- Closes the underside of a drone's left outer wing and helps it resist twist.
- Datum: x out from mid-span, y aft from the leading edge, z up from the flat underside, in mm.
- The panel reaches from x = 400 to 1040, with a chord of 225. The upper skin meets this one at y = 0, z = 7.3 and at the trailing edge.
- Inside lie a 2 mm foam layer, end ribs and a rear spar whose back is at y = 167.8.
- The aileron occupies everything behind that spar from x = 610 outward.
- A servo frame centred at (807.5, 96.2) has a raised middle of 58 x 36 and a flange of 64 x 42 behind the skin.
- A carbon spar carries the bending. Landings are in grass.
- 120 a year.

The spar takes the bending, so this skin needs toughness and low weight more than stiffness. I choose polycarbonate film, 0.2 mm thick: it takes knocks from grass, and the foam behind it stops it rippling.

Most of the underside is flat, and only the nose curves up. The film is cut flat with all its openings, then bent hot at the front. That avoids a full mould.

It is 639.4 mm long, 0.3 mm short at each end, so that it cannot hold the wing joint open. The aileron's bay is cut out at y = 167.8, flush with the rear spar's back, which supports the edge. The servo opening is 58.6 × 36.6 mm: 0.3 mm clear of the frame's middle all round, with 2.7 mm of overlap on its flange for glue. A small notch marks the trailing edge at the joint.

CAD program (CadQuery, mm):

```python
"""Left wing lower skin."""

import math
import cadquery as cq

SEAM = 0.3
SPAN = 2300
CHORD = 225
JOINT_X = 400
TIP_X = 1040
LOWER = [(0, 7.3, 0), (0, 4.6, 3), (7.5, 1.7, 25), (36, 0, 400), (CHORD, 0, 0)]  # y, z, corner radius
SKIN = 0.2
NOTCH = (8, 8)  # in the trailing edge, to each side of a joint
POCKET_R = 5
AILERON_X = 825
AILERON_LONG = 426
HINGE_Y = 169
HINGE_GAP = 1.2
AILERON_ROOT = AILERON_X - AILERON_LONG / 2 - 2
WING_SERVO = (35, 30, 10, 8, 14)
WING_SERVO_Z = 5.1
FRAME = (64, 42)
FRAME_RIM = 3
ROD_SPAN = 66
HORN_HIGH = 14

ROD_CLIMB = WING_SERVO_Z + HORN_HIGH - WING_SERVO[4]
SERVO_Y = HINGE_Y - math.sqrt(ROD_SPAN ** 2 - ROD_CLIMB ** 2)
FRAME_AT = (AILERON_X - WING_SERVO[0] / 2, SERVO_Y + WING_SERVO[3] - WING_SERVO[1] / 2)


def block(xs, ys, zs):
    """A box between two values on each axis."""
    size = [b - a for a, b in (xs, ys, zs)]
    return cq.Workplane("XY", origin=(xs[0], ys[0], zs[0])).box(*size, centered=False)


def contour(corners, inset=0.0):
    """Ends of the straights and arcs, in turn, along rounded corners, moved inward by inset."""
    points = [cq.Vector(u, v) for u, v, _ in corners]
    ways = [(b - a).normalized() for a, b in zip(points, points[1:])]
    inward = [cq.Vector(-way.y, way.x) * inset for way in ways]
    ends = [points[0] + inward[0]]
    for k in range(1, len(points) - 1):
        leg = corners[k][2] * math.tan(ways[k - 1].getAngle(ways[k]) / 2)
        ends.append(points[k] - ways[k - 1] * leg + inward[k - 1])
        ends.append(points[k] + ways[k] * leg + inward[k])
    ends.append(points[-1] + inward[-1])
    return [(p.x, p.y) for p in ends]


def trace(profile, ends):
    """Draw straights and tangent arcs in turn, from the first of the ends."""
    for k, end in enumerate(ends[1:]):
        if k % 2 == 0:
            profile = profile.lineTo(*end)
        else:
            profile = profile.tangentArcPoint(end, relative=False)
    return profile


def skin(corners, start, end, thick=SKIN):
    outer = contour(corners)
    inner = contour(corners, thick)[::-1]
    profile = trace(cq.Workplane("YZ", origin=(start, 0, 0)).moveTo(*outer[0]), outer)
    profile = trace(profile.lineTo(*inner[0]), inner)
    return profile.close().extrude(end - start)


def joint_notch():
    return (
        cq.Workplane("XY", origin=(JOINT_X, CHORD, 0))
        .polyline([(NOTCH[0], 0), (0, NOTCH[1]), (-NOTCH[0], 0), (0, -NOTCH[1])])
        .close()
        .extrude(5, both=True)
    )


def aileron_bay(front):
    """The cut-out for the left aileron, from front to the trailing edge."""
    return block((AILERON_ROOT, SPAN), (front, CHORD + 1), (-1, 30))


frame_opening = (
    cq.Workplane("XY", origin=(*FRAME_AT, 0))
    .box(*(size - 2 * (FRAME_RIM - SEAM) for size in FRAME), 2)
    .edges("|Z")
    .fillet(POCKET_R)
)

result = (
    skin(LOWER, JOINT_X + SEAM, TIP_X - SEAM)
    .cut(joint_notch())
    .cut(aileron_bay(HINGE_Y - HINGE_GAP))
    .cut(frame_opening)
)
```
